The hollow shaft of a linear actuator's motor carries the rotor's magnets and steel cores outside and a plastic nut, moulded in place, inside. From its middle, two 15 mm bore bearings, 9 mm wide, start at ±24.25 mm; between them sit cores and magnets 46 mm long in all, with 18.04 mm core bores and a 3.95 mm wide key that reaches in to 8.1 mm from the axis; the nut fills the central 32 mm and runs on a 9.525 mm screw that passes right through. It must hand 2,000 N of thrust in either direction from nut to bearings, and 1.9 N m from cores to nut, without shorting the magnets' flux, and 5,000 are made a year.

Steel would lead the flux from core to core past the air gap, so the shaft is C360 brass, which also turns quickly from bar.

The journals are 15.012 mm, a light press in the bearings, and 8.8 mm long, so the shaft ends just inside the rings. The body is 18 mm, with a 20 mm collar, 1.5 mm long, at one end. The collar locates the cores and gives the bearing a broad shoulder.

The 12 mm bore clears the screw and leaves 1.5 mm of wall under the journals. Four internal grooves, 14 mm across and 5 mm wide, lock the nut endways: 2,000 / 163 mm² = 12 MPa. A 3.5 mm cross hole through each groove locks it against turning.

The 4 mm keyway has its floor 8 mm from the axis. It lies on the same side as the holes, so one milling set-up makes both. It flares over its last 2 mm to lead the keys in.

The model, in build123d:

```python
"""Rotor shaft. z = 0 is the middle between the bearing shoulders."""

from build123d import *

LEAD_IN = 0.4
BEARING_BORE = 15
SHAFT_D, SHAFT_BORE = 18, 12
SHAFT_COLLAR_D, SHAFT_COLLAR_L = 20, 1.5
SHAFT_BODY_L = 48.5  # between the bearings
JOURNAL_L, JOURNAL_PRESS = 8.8, 0.012
KEY_W = 4
KEY_FLOOR = 8
KEY_FLARE = 0.5
NUT_L = 32
RIBS, RIB_D, RIB_W = 4, 14, 5  # the nut fills these grooves in the shaft's bore, which take the thrust
RIBS_AT = [(k - (RIBS - 1) / 2) * NUT_L / RIBS for k in range(RIBS)]
CROSS_HOLE = 3.5  # and a cross hole through each, which takes the torque


def half_section(*corners):
    """A section through the axis from (radius, z) corners; a third number rounds that corner."""
    with BuildSketch(Plane.XZ) as section:
        Polygon(*[c[:2] for c in corners], align=None)
        for r, z, radius in (c for c in corners if len(c) == 3):
            fillet(section.vertices().sort_by_distance((r, z, 0))[0], radius)
    return section.sketch


def nut_keys():
    """The grooves in the shaft's bore and the holes through them along x, about z = 0."""
    with BuildPart() as keys:
        with Locations(*[(0, 0, z) for z in RIBS_AT]):
            Cylinder(RIB_D / 2, RIB_W)
            Cylinder(CROSS_HOLE / 2, 2 * SHAFT_D, rotation=(0, 90, 0))
    return keys.part


def keyway():
    """On +x, from shoulder to shoulder; its front end flares to lead the cores' keys in."""
    end, side = SHAFT_BODY_L / 2, KEY_W / 2
    flank = [(side, -end), (side, end - 4 * KEY_FLARE), (side + KEY_FLARE, end)]
    with BuildPart() as way:
        with BuildSketch(Plane.YZ.offset(KEY_FLOOR)):
            Polygon(*flank, *[(-y, z) for y, z in flank[::-1]], align=None)
        extrude(amount=SHAFT_COLLAR_D / 2 - KEY_FLOOR + 1)
    return way.part


def shaft_blank():
    """The rotor shaft as turned; the journals are 15 m5."""
    journal, bore, body, collar = (BEARING_BORE + JOURNAL_PRESS) / 2, SHAFT_BORE / 2, SHAFT_D / 2, SHAFT_COLLAR_D / 2
    shoulder, end = SHAFT_BODY_L / 2, SHAFT_BODY_L / 2 + JOURNAL_L
    with BuildPart() as shaft:
        revolve(half_section((bore, -end), (journal - LEAD_IN, -end), (journal, LEAD_IN - end), (journal, -shoulder), (collar, -shoulder),
                             (collar, SHAFT_COLLAR_L - shoulder), (body, SHAFT_COLLAR_L - shoulder), (body, shoulder - LEAD_IN),
                             (body - LEAD_IN, shoulder), (journal, shoulder), (journal, end - LEAD_IN), (journal - LEAD_IN, end), (bore, end)))
    return shaft.part


with BuildPart() as shaft:
    add(shaft_blank())
    add(nut_keys(), mode=Mode.SUBTRACT)
    add(keyway(), mode=Mode.SUBTRACT)

result = shaft.part
```
